This is the top of a classroom robot, on which students mount add-ons. Datum: centre of its underside; rear is +y.
- Rests on four posts with M4 threads at (±97.5, ±150).
- Lies inside a folded metal rim, an eight-sided opening of 257.6 x 377.6 mm with 45° corners.
- Carries 50 N, and is seen from above.
- Add-ons: 4 mm holes on a 19.5 mm grid; 20 mm cable openings at (±90.5, 0), (0, ±117) and (0, −156); a 24 mm one in the centre.
- An optional lift has four feet at y −117 and −175.5, adjustable from 18 to 23 mm off the centreline.
- Charging socket at (0, 156): 23.6 mm body, M3 screws at (−9.5, +12) and (9.5, −12) from its centre.
- A palm on the stop button pushes the rear rim inward with 130 N. The button's 28 mm nut sits behind that rim at x = 0.
- 100 a year, indoors.

A flat plate with well over a hundred openings suits routing, and 8 mm acrylic gives a finished surface without coating. With 50 N in the middle of the 300 mm span, the row through the centre keeps about 176 mm of material: 3,750 / (176 x 8² / 6) = 2 MPa. Sag is about 1 mm.

The outline leaves about 0.6 mm to the rim all round. At the rear, two lands from 15 to 30 mm either side of centre close that gap and back the rim when the stop is struck. Between them the edge steps back 2 mm for the nut.

The socket's screw holes would leave thin webs beside its 24 mm opening, where acrylic cracks. They are slots that run into it instead. Radial and curved 4 mm slots add mounting positions between the grid points.

The model, in CadQuery:

```python
"""Cover."""

import math
import cadquery as cq

SIDES = (-1, 1)
TAN_MITRE = math.tan(math.radians(22.5))
CLEAR = {2: 2.2, 2.5: 2.7, 3: 3.4, 4: 4.5, 5: 5.5, 8: 9}  # clearance holes by thread
WIDTH, LENGTH, CORNER = 300, 420, 52
SKIN = 1.5  # fairing sheet
RIM_Z = 243.5
BEVEL_Z = 209
BEVEL_ANGLE = 30
COVER_T = 8
COVER_INSET, COVER_SCREW = 21.8, (97.5, 150)
COVER_LAND, COVER_RAMP, NUT_RELIEF = (15, 30), 6, 2  # two lands bear the rear fairing's rim when the stop button is struck; its nut lies between them
RIM_INSET = (RIM_Z - BEVEL_Z) * math.tan(math.radians(BEVEL_ANGLE)) + SKIN * math.cos(math.radians(BEVEL_ANGLE))
GRID, GRID_HOLE, PORT_D, CENTRE_D = 19.5, 4, 20, 24
GRID_ROWS = {0: (1, 2, 3, 4, 5, 7, 9), 1: range(2, 10), 2: range(3, 10), 4: range(2, 10)}  # holes in each column of the grid
PORT_X, PORT_ROWS = 90.5, (6, -6, -8)
PORT_BOLT_X = (71, 110)
RAY, ARCS = (44, 94.5), ((23.5, 84), (39, 64))  # radial slots from, to; curved slots: radius, sweep
LIFT_SLOT, LIFT_ROWS = (18, 23), (-6, -9)
SOCKET_Y = 156
SOCKET_HOLE = 24
SOCKET_SCREW = (9.5, 12)


def mirrored(x, y):
    return [(i * x, j * y) for j in SIDES for i in SIDES]


def polar(radius, angle):
    return radius * math.cos(math.radians(angle)), radius * math.sin(math.radians(angle))


def octagon(inset):
    x, y, cut = WIDTH / 2 - inset, LENGTH / 2 - inset, CORNER - inset * (1 - TAN_MITRE)
    return [(x, y - cut), (x - cut, y), (cut - x, y), (-x, y - cut), (-x, cut - y), (cut - x, -y), (x - cut, -y), (x, cut - y)]


def cover_outline():
    rim, corners = LENGTH / 2 - RIM_INSET, octagon(COVER_INSET)
    land = [(COVER_LAND[1] + COVER_RAMP, LENGTH / 2 - COVER_INSET), (COVER_LAND[1], rim), (COVER_LAND[0], rim), (COVER_LAND[0] - COVER_RAMP, rim - NUT_RELIEF)]
    return corners[:2] + land + [(-x, y) for x, y in land[::-1]] + corners[2:]


GRID_HOLES = [(i * column * GRID, j * row * GRID) for column, rows in GRID_ROWS.items() for row in rows for i in SIDES[:1 + bool(column)] for j in SIDES
              if not (column == 1 and j * row in LIFT_ROWS)] + [p for x in PORT_BOLT_X for p in mirrored(x, GRID)]
COVER_PORTS = [(0, row * GRID) for row in PORT_ROWS] + [(side * PORT_X, 0) for side in SIDES]
LIFT_SLOTS = [(side * sum(LIFT_SLOT) / 2, row * GRID) for side in SIDES for row in LIFT_ROWS]

cover = (
    cq.Workplane("XY")
    .polyline(cover_outline()).close()
    .extrude(COVER_T)
    .pushPoints(GRID_HOLES).circle(GRID_HOLE / 2).cutBlind(COVER_T)
    .pushPoints(COVER_PORTS).circle(PORT_D / 2).cutBlind(COVER_T)
    .moveTo(0, 0).circle(CENTRE_D / 2).cutBlind(COVER_T)
    .polarArray(sum(RAY) / 2, 45, 360, 4).slot2D(RAY[1] - RAY[0] + GRID_HOLE, GRID_HOLE).cutBlind(COVER_T)
)

for radius, sweep in ARCS:
    inner, outer = radius - GRID_HOLE / 2, radius + GRID_HOLE / 2
    for middle in (0, 180):
        start, end = middle - sweep / 2, middle + sweep / 2
        cover = (
            cover.moveTo(*polar(outer, start))
            .threePointArc(polar(outer, middle), polar(outer, end))
            .tangentArcPoint(polar(inner, end), relative=False)
            .threePointArc(polar(inner, middle), polar(inner, start))
            .tangentArcPoint(polar(outer, start), relative=False)
            .close()
            .cutBlind(COVER_T)
        )

cover = (
    cover.pushPoints(LIFT_SLOTS).slot2D(LIFT_SLOT[1] - LIFT_SLOT[0] + GRID_HOLE, GRID_HOLE).cutBlind(COVER_T)
    .pushPoints(mirrored(*COVER_SCREW)).circle(CLEAR[4] / 2).cutBlind(COVER_T)
    .pushPoints([(0, SOCKET_Y)]).circle(SOCKET_HOLE / 2).cutBlind(COVER_T)
    .pushPoints([(0, SOCKET_Y)])
    .slot2D(2 * math.hypot(*SOCKET_SCREW) + GRID_HOLE, GRID_HOLE, math.degrees(math.atan2(SOCKET_SCREW[1], -SOCKET_SCREW[0])))
    .cutBlind(COVER_T)  # the screws' holes open into it and leave no web to crack
)

result = cover
```
